A wire feeder rides on a robot's elbow, on an insulating plate. You design what joins the two.

Datum: the centre of four M5 threads in the plate's top, at x = ±20, y = ±17; z up. The feeder bolts on sideways. Its flat face looks to the right and lies at y = −43, with M6 threads at x = −17.3, z = 22.1 and x = −0.9, z = 26.8. The screws come from the right. The power terminal, a boss 22 mm across, stands out of the same face at x = −24.6, z = 51.2.

The feeder weighs 4 kg. Its centre lies 70 mm to the left of that face and 110 mm behind the threads, and the arm shakes it with up to 3 g. The whole piece is at welding voltage, so stay 5 mm inside the plate's edges: x −38 to 70, y −61 to 55. Four earthed M6 screws hold the plate, at x = −16 and 56, y = −52 and 46. Their heads lie 2.4 mm deep in 13 mm counterbores, under plastic plugs. Workshop air with spatter. 2,000 a year.

Two flat faces at right angles call for an angle, laser-cut and bent once from 5 mm steel. It is 60 long, with a foot of 75 and an upright of 40. The upright's inner face meets the feeder at y = −43, and all edges stay at least 8 mm inside the plate. The upright ends 0.2 mm under the terminal's boss, so it can't be taller; if play in the holes lets the two touch, no harm is done, as both are live. It reaches over the rim of one counterbore, but the bend's outer radius of 10 keeps it just over 5 mm from the earthed head.

With 4 × 9.81 × 3 = 118 N acting 70 mm out, the bend sees 8.2 N m. A section of 60 × 5 has 250 mm³, so the stress is 33 MPa, far below the yield of S235. Shaken sideways, the feeder twists the upright with 118 N × 110 mm = 13 N m. That makes 27 MPa of shear, equivalent to 47 MPa, a fifth of the yield. Shaken up and down, it turns in the plane of the upright with the same 13 N m. The two M6 screws stand only 17 apart and share this, about 760 N each. With half of the 118 N on top, the worse one carries about 820 N, which their friction holds.

The slope of the feeder is cut into the hole pattern: the two 6.6 mm holes lie on a line that rises 16°, so the bracket itself stays square. The lower hole starts almost 9 mm above the bend, where the sheet is flat again. Zinc plating keeps rust off.

CAD program (build123d, mm):

```python
"""Feeder bracket."""

from collections import namedtuple
from build123d import *

FORE, AFT, LEFT, RIGHT, UP, DOWN = (Vector(v) for v in [(1, 0, 0), (-1, 0, 0), (0, 1, 0), (0, -1, 0), (0, 0, 1), (0, 0, -1)])
Bolts = namedtuple("Bolts", "m length grip up spots fine", defaults=[0])  # spots lie on the tapped face, and up points to the heads; fine: a fine pitch


def at(point, way, turn=0):
    """The place of a piece whose own z points along way."""
    way = Vector(way).normalized()
    across = LEFT if abs(way.X) > 0.999 else FORE - way * way.X
    return Plane(point, across, way).location * Rot(Z=turn)


CLEAR = {3: 3.4, 4: 4.5, 5: 5.5, 6: 6.6, 8: 9, 10: 11, 16: 18}
BEND_RADIUS = {3: 3, 5: 5, 6: 8}
SINK = {3: 6, 4: 8, 5: 10, 6: 11, 8: 15, 10: 18, 16: 32}
SQUARE = [(1, 1), (-1, 1), (-1, -1), (1, -1)]
PAD_LEAN = 7
PAD_INSULATOR_T = 18
PAD = Pos(35, 0, 228) * Rot(Y=-PAD_LEAN)
FEEDER = Pos(-85, -20, 255) * Rot(Y=-23)  # x runs along the wire
FEEDER_BRACKET_T, FEEDER_BRACKET_X, FEEDER_BRACKET_Y, FEEDER_BRACKET_H = 5, (-46, 14), (-45, 30), 40
FEEDER_BRACKET_PLACE = PAD * Pos(FEEDER_BRACKET_X[0], FEEDER_BRACKET_Y[0], PAD_INSULATOR_T)
FEEDER_BRACKET_BOLTS = Bolts(5, 16, FEEDER_BRACKET_T, UP, [Vector(20 * x - 16, 17 * y + 3, PAD_INSULATOR_T) for x, y in SQUARE])
FEEDER_BOLTS = Bolts(6, 16, FEEDER_BRACKET_T, RIGHT, [Vector(x, -20, -24) for x in (79, 96)])


def moved(feature, place):
    """A bolt pattern or bore, carried by place into another frame."""
    turn = lambda v: (place * Pos(v)).position - place.position
    if isinstance(feature, Bolts):
        return feature._replace(up=turn(feature.up), spots=[(place * Pos(p)).position for p in feature.spots])
    return feature._replace(mouth=(place * Pos(feature.mouth)).position, way=turn(feature.way))


def turned(profile, place=Location()):
    """A body of revolution about z through (radius, z)."""
    return Solid.revolve(Face(Wire.make_polygon([(r, 0, z) for r, z in profile])), 360, Axis.Z).moved(place)


def cut(*tools):
    add(list(tools), mode=Mode.SUBTRACT)


def clear(bolts, sunk=0):
    """Clearance holes through the grip, counterbored so far above it."""
    r, sink = CLEAR[bolts.m] / 2, SINK[bolts.m] / 2
    top = [(r, bolts.grip), (sink, bolts.grip), (sink, bolts.grip + sunk), (0, bolts.grip + sunk)] if sunk else [(r, bolts.grip + 1), (0, bolts.grip + 1)]
    cut(*[turned([(0, -1), (r, -1), *top], at(p, bolts.up)) for p in bolts.spots])


def angle_bracket(length, foot, height, t):
    """Sheet bent up along x; the outer corner is the origin."""
    with BuildPart() as bracket:
        with BuildSketch(Plane.YZ) as section:
            Polygon((0, 0), (foot, 0), (foot, t), (t, t), (t, height), (0, height), align=None)
            fillet(section.vertices().sort_by_distance((t, t))[0], BEND_RADIUS[t])
            fillet(section.vertices().sort_by_distance((0, 0))[0], BEND_RADIUS[t] + t)
        extrude(amount=length)
    return bracket.part


with BuildPart() as bracket:
    add(angle_bracket(FEEDER_BRACKET_X[1] - FEEDER_BRACKET_X[0], FEEDER_BRACKET_Y[1] - FEEDER_BRACKET_Y[0], FEEDER_BRACKET_H, FEEDER_BRACKET_T))
    clear(moved(FEEDER_BRACKET_BOLTS, FEEDER_BRACKET_PLACE.inverse() * PAD))
    clear(moved(FEEDER_BOLTS, FEEDER_BRACKET_PLACE.inverse() * FEEDER))

result = bracket.part
```
